Forty of these are needed each year, to house the rear axle bearing of a small locomotive drive. Datum: the outer face of a 3 mm support plate, z outward, on the axle's centre.

- Plate: 40 mm hole. Behind it a tube flange has a 40 mm recess, with its bottom at z = −5.5 mm. The housing must centre both.
- Six M4 countersunk screws at radius 25 mm, every 60°, through plate and flange.
- Bearing: sealed on both sides, 32 mm outside, 7 mm wide, fixed on the axle at z = −3 to 4 mm. The housing slides over it and must stop the axle moving outward, with 0.2 mm of end play.
- A spacer 26 mm across turns with the axle outside the bearing.
- The wheel's back turns at z = 7 mm.
- Load: 310 N radial, 390 N axial in jolts.
- Outdoors, with grit.

Pilot and bearing seat must share one axis, so both are turned in one chucking from S235 bar.

The pilot is 39.96 mm across and 5 mm long. It passes through the 3 mm plate and 2 mm into the flange's recess, centring both, and stops 0.5 mm short of the bottom so that the flange face seats first.

The 32 mm pocket is 9.2 mm deep. Its shoulder lies 0.2 mm beyond the bearing's outer face, which is the end play asked for. A lip 1.8 mm thick remains to take the axial load. Its 27 mm bore leaves 0.5 mm round the turning spacer, narrow enough to keep coarse grit off the bearing.

The flange is 59 mm across and 6 mm thick, so it stays 1 mm from the wheel. The screw holes are countersunk to 7.8 mm to keep the heads out of that gap.

Black paint keeps rust off the steel. The pilot, the flange's seating face and the pocket are masked, as paint would spoil their fits; they are oiled at assembly.

CAD program (CadQuery, mm):

```python
"""Rear boss.

z points outward as in the brief, but z = 0 is the pilot's inner end, 5 mm behind the plate's outer face.
"""

import math
import cadquery as cq

PILOT_PLAY = 0.04  # on the pilot's diameter
LEAD_IN = 0.5
M4_CLEAR = 4.5
M4_HEAD = 7.5  # DIN 965 countersunk head
HEAD_RIM = 0.15  # the land round a countersunk head
REAR_BEARING = (20, 32, 7, 23.8)  # 6804: bore, outside, width, and the inner ring's outside
COVER_SEAL = (26, 34, 4)
END_PLAY = 0.2
BOSS_H = 6
WHEEL_SPACER_D = COVER_SEAL[0]
LIP_BORE = WHEEL_SPACER_D + 1
BEARING_DEPTH = 2  # below the face of the rear boss
TUBE_FLANGE_D, TUBE_PCD, TUBE_SCREWS = 59, 50, 6
REAR_BOSS_H = BOSS_H
REAR_PILOT_D = 40
REAR_PILOT_L = 5


def polar(radius, angle, x=0):
    return (x + radius * math.cos(math.radians(angle)), radius * math.sin(math.radians(angle)))


TUBE_HOLES = [polar(TUBE_PCD / 2, k * 360 / TUBE_SCREWS) for k in range(TUBE_SCREWS)]


def sink_d(head):
    return head + 2 * HEAD_RIM


def contour(*steps):
    """The (diameter, z) corners of a stepped outside or bore.

    Each step is (diameter, from z, to z), then its chamfers at the low and the high end;
    a bore's chamfers are negative.
    """
    corners = []
    for d, z0, z1, *breaks in steps:
        low, high = breaks or (0, 0)
        corners += [(d - 2 * low, z0), (d, z0 + abs(low))] if low else [(d, z0)]
        corners += [(d, z1 - abs(high)), (d - 2 * high, z1)] if high else [(d, z1)]
    return list(dict.fromkeys(corners))


def half_section(outside, inside):
    """What is revolved about z for a turned piece."""
    return cq.Workplane("XZ").polyline([(d / 2, z) for d, z in [*outside, *reversed(inside)]]).close()


REAR_BOSS_L = REAR_PILOT_L + REAR_BOSS_H
REAR_POCKET = REAR_BOSS_L - BEARING_DEPTH + END_PLAY
REAR_BOSS_OUTSIDE = contour((REAR_PILOT_D - PILOT_PLAY, 0, REAR_PILOT_L, LEAD_IN, 0), (TUBE_FLANGE_D, REAR_PILOT_L, REAR_BOSS_L, 0, 0.3))
REAR_BOSS_INSIDE = contour((REAR_BEARING[1], 0, REAR_POCKET, -LEAD_IN, 0), (LIP_BORE, REAR_POCKET, REAR_BOSS_L))

boss = (
    half_section(REAR_BOSS_OUTSIDE, REAR_BOSS_INSIDE)
    .revolve(360, (0, 0, 0), (0, 1, 0))
    .faces(">Z")
    .workplane(origin=(0, 0, REAR_BOSS_L))
    .pushPoints(TUBE_HOLES)
    .cskHole(M4_CLEAR, sink_d(M4_HEAD), 90)
)

result = boss
```
